Sixty a year of the housing that lets a leg's upper joint turn about the rod. It carries 16.5 kN, pushing or pulling, and for a moment 37 kN pushing or 25 kN pulling if the leg hits an end stop. It turns slowly through small angles and is packed with grease for life.

Datum: the lower end face, z 0, on the rod's axis.

- A spindle comes up from below. Its 60 mm collar ends at z −1. It carries two taper roller bearings, 30 × 55 × 17, back to back, whose inner rings lie at z 9 to 26 and z 32 to 49. The cups are 13 wide, with their backs at z 26 and 32.
- A shaft seal, 40 × 55 × 7, closes the lower end from z 0.5.
- A lid, 120 mm round, sits on z 60. It has a 70 mm recess 3.5 deep and four M8 screws on a 96 mm circle at 60°, 120°, 240° and 300°, which reach 14 mm below z 60.

Both bearings push against each other's backs, so the housing needs one shoulder between two equal seats. I turn it from 6061-T6 bar, 120 mm across to match the lid.

The seats are 54.96 mm, a light press on the 55 mm cups. The lower one runs right out to the end and takes the seal as well, so one diameter does both jobs. Between them stands a shoulder 6 mm wide with a 48 mm bore. Between the chamfers of cup and shoulder about 350 mm² bear, so under 37 kN a cup presses on it with 37,000 / 350 = 106 MPa, and it shears at 37,000 / (π × 55 × 6) = 36 MPa.

When the leg pulls, the lid's four screws carry the load, 25/4 = 6.3 kN each at worst, in threads 17 mm deep. A spigot of 69.96 mm, 3 mm high, centres the lid so that the screws need not.

The model, in build123d:

```python
"""Swivel housing. z counts from the leg's lower joint: the lower end face, the brief's z 0, lies at z 1100 here."""

import math
from build123d import *

CUT = Mode.SUBTRACT
PITCH = {3: 0.5, 4: 0.7, 5: 0.8, 6: 1, 8: 1.25, 10: 1.5, 12: 1.75, 16: 2}  # ISO 261 coarse
TAP_DRILL = {3: 2.5, 4: 3.3, 5: 4.2, 6: 5, 8: 6.8, 10: 8.5, 12: 10.2, 16: 14}
SEAT_PRESS = 0.04


def sin(degrees):
    return math.sin(math.radians(degrees))


def cos(degrees):
    return math.cos(math.radians(degrees))


def tan(degrees):
    return math.tan(math.radians(degrees))


def polar(radius, angles):
    return [(radius * cos(a), radius * sin(a)) for a in angles]


def level(spots, z):
    return [(x, y, z) for x, y in spots]


def tapped(d, deep):
    """A blind tapped hole below z = 0, with the tap drill two pitches deeper."""
    core, floor = TAP_DRILL[d] / 2, -deep - 2 * PITCH[d]
    outline = [(0, 0, 0), (d / 2, 0, 0), (d / 2, 0, -deep), (core, 0, -deep), (core, 0, floor), (0, 0, floor - core * tan(20))]
    return Solid.revolve(Face(Wire.make_polygon(outline)), 360, Axis.Z)


def steps(start, *rows, bore=False, lead=0.5):
    """The line (r, z) of a stepped diameter from rows (d, end z[, chamfer]); every standing edge has its lead-in, unless its chamfer is 0."""
    line, sign = [], -1 if bore else 1
    for k, (d, end, *own) in enumerate(rows):
        c = own[0] if own else lead
        stands = lambda other: c and (not 0 <= other < len(rows) or sign * (d - rows[other][0]) > 2 * c)
        line += [(d / 2 - sign * c, start), (d / 2, start + c)] if stands(k - 1) else [(d / 2, start)]
        line += [(d / 2, end - c), (d / 2 - sign * c, end)] if stands(k + 1) else [(d / 2, end)]
        start = end
    return line


def half_section(outside, bore=(), grooves=(), recesses=()):
    """What is revolved about z. grooves lie outside and recesses inside, each as (d, from z, to z)."""
    ring = lambda points: Face(Wire.make_polygon([(r, 0, z) for r, z in points]))
    face = ring([*outside, *(bore or [(0, outside[0][1]), (0, outside[-1][1])])[::-1]])
    for far, slots in ((max(r for r, _ in outside) + 1, grooves), (0, recesses)):
        for d, z0, z1 in slots:
            face -= ring([(d / 2, z0), (far, z0), (far, z1), (d / 2, z1)])
    return face


SWIVEL_D = 120
SWIVEL_Z = 1100
LID_Z = 1160
TAPER_D = 55
TAPER_ZS = (1126, 1132)
LID_SCREWS = polar(48, (60, 120, 240, 300))
LID_THREAD = 17
SWIVEL = dict(outside=steps(SWIVEL_Z, (SWIVEL_D, LID_Z, 1), (69.96, LID_Z + 3)), bore=steps(SWIVEL_Z, (TAPER_D - SEAT_PRESS, TAPER_ZS[0]), (48, TAPER_ZS[1]), (TAPER_D - SEAT_PRESS, LID_Z + 3), bore=True))

with BuildPart() as housing:
    revolve(half_section(**SWIVEL), axis=Axis.Z)
    with Locations(*level(LID_SCREWS, LID_Z)):
        add(tapped(8, LID_THREAD), mode=CUT)

result = housing.part
```
